Needed: the housing tube of an 80 mm servo motor, 50,000 a year. It joins two end shields, holds the stator and sheds its heat. Datum: its front end, z to the rear; x right and y up, seen from the rear. Length between the shields: 91 mm.

- Stator: 76.09 mm across, from z = 20 to 70, to be held by shrinking. A 4 x 4 x 12 key enters its top at z = 52.
- Shield spigots, 5 mm long with O-rings: 75.96 mm in front, 74.96 mm behind.
- Four M4 tie screws pass at (22, 35.5) and every 90°.
- Four M6 mounting screws with 10 mm heads come in from behind on a 90 mm circle at 45°.
- On top: a 10 x 3.4 mm plug comes out at z = 82.9; M3 cover screws at x = ±14.8, z = 56 and 81; an M4 earth screw at x = -12, z = 72.6.
- Live pins reach 36 mm radius from z = 76 to 82 and need 2 mm of air.

Torque is 7.2 N m, temperature up to 100 °C.

The section is the same from end to end, so it is extruded in 6063-T6 with the four screw holes in it, then sawn, bored, milled on top and painted. The end faces, the bore, the key's slot, the tapped holes and the earth screw's seat are masked: the tube is earthed through that seat and the shields through the bare end faces, and paint would fill the spigots' 0.04 mm of play and narrow the slot, in which the key has none.

The corners are cut back to a 39.8 mm radius, which lets the mounting screws' heads pass by 0.2 mm. With the 76 mm bore this leaves 1.8 mm of wall there and 2 mm in the middle of each flat.

The shrink fit stretches the tube by at most 0.09 / 76 = 0.12%, or about 80 MPa before local effects, which 6063-T6 bears. At 100 °C most of the grip has gone, so a slot in the top lets the key take the torque.

Behind the stator the bore steps down to 75 mm. The 0.5 mm shoulder stops the stator and the smaller bore seats the rear spigot. A recess of 76.4 mm gives the pins their 2 mm of air and leaves 1.6 mm of wall at the corners. The plug's window is 15.5 x 5 mm.

CAD program (CadQuery, mm):

```python
"""Frame. Extruded stator housing; z = 0 is its front end.

Names that end in _AT, STACK_END, RECESS_FROM and RECESS_TO count from the motor's mounting face, 12 mm in front of z = 0.
EARTH_X counts to the left, seen from the rear.
"""

from math import sqrt
import cadquery as cq

SQUARE = 80
SIDE_R = 330
CHANNEL, CHANNEL_R = 26, 39.8  # corner channels clear the heads of M6 mounting screws
FRAME_AT = 12
REAR_SHIELD_AT = 103
FRAME_LENGTH = REAR_SHIELD_AT - FRAME_AT
BODY_SCREW = (22, 35.5)
BODY_SCREW_HOLE = 4.3
STACK_AT = 32
STACK_L = 50
STACK_END = STACK_AT + STACK_L
STATOR_D = 76
FRAME_BORE = 75
STATOR_KEY_W = 4
STATOR_KEY_L = 12
STATOR_KEY_AT = 64
RECESS_D, RECESS_FROM, RECESS_TO = 76.4, 88, 96.5  # in the frame's bore: 2 mm of air round the pins
BOX_AT = 55
BOX_SCREW_X = 14.8
BOX_SCREW_YS = (13, 38)
WINDOW_W = 15.5
WINDOW_L = 5
WINDOW_AT = 94.8
EARTH_X = 12
EARTH_AT = 84.6


def pinwheel(point):
    x, y = point
    return [(x, y), (-y, x), (-x, -y), (y, -x)]


BOX_SCREWS = [(side * BOX_SCREW_X, y) for y in BOX_SCREW_YS for side in (-1, 1)]


def body(length):
    """The body of frame and shields, with its four corner channels."""
    half = SQUARE / 2
    corner = half - SIDE_R + sqrt(SIDE_R ** 2 - CHANNEL ** 2)
    bowed = (
        cq.Workplane("XY")
        .moveTo(corner, -CHANNEL)
        .threePointArc((half, 0), (corner, CHANNEL))
        .lineTo(-corner, CHANNEL)
        .threePointArc((-half, 0), (-corner, -CHANNEL))
        .close()
        .extrude(length)
    )
    flat = cq.Workplane("XY").rect(2 * CHANNEL, SQUARE).extrude(length)
    core = cq.Workplane("XY").circle(CHANNEL_R).extrude(length)
    return bowed.union(flat).union(core).edges("|Z").fillet(1)


def frame_bore():
    """Corners (radius, z) of the stator's seat with its stop, the recess, and the rear shield's seat."""
    front, rear, recess = STATOR_D / 2, FRAME_BORE / 2, RECESS_D / 2
    corners = [(front, STACK_END), (rear, STACK_END), (rear, RECESS_FROM - 2), (recess, RECESS_FROM), (recess, RECESS_TO), (rear, RECESS_TO + 1)]
    return [(front, 1), *[(r, station - FRAME_AT) for r, station in corners], (rear, FRAME_LENGTH - 1)]


top = cq.Plane(origin=(0, SQUARE / 2, -FRAME_AT), xDir=(-1, 0, 0), normal=(0, 1, 0))

screw_holes = cq.Workplane("XY").pushPoints(pinwheel(BODY_SCREW)).circle(BODY_SCREW_HOLE / 2).extrude(FRAME_LENGTH)

# bore, with lead-ins for the O-rings
bore = (
    cq.Workplane("XZ")
    .polyline([(0, 0), (STATOR_D / 2 + 0.4, 0), *frame_bore(), (FRAME_BORE / 2 + 0.4, FRAME_LENGTH), (0, FRAME_LENGTH)])
    .close()
    .revolve(360, (0, 0, 0), (0, 1, 0))
)

# window for the phase plug, slot for the stator key, M3 for the cable cover, M4 for the earth lug
top_openings = (
    cq.Workplane(top)
    .pushPoints([(0, WINDOW_AT)])
    .slot2D(WINDOW_W, WINDOW_L)
    .pushPoints([(0, STATOR_KEY_AT)])
    .slot2D(STATOR_KEY_L, STATOR_KEY_W, 90)
    .pushPoints([(x, BOX_AT + y) for x, y in BOX_SCREWS])
    .circle(3 / 2)
    .pushPoints([(EARTH_X, EARTH_AT)])
    .circle(4 / 2)
    .extrude(-10)
)

result = body(FRAME_LENGTH).cut(screw_holes).cut(bore).cut(top_openings)
```
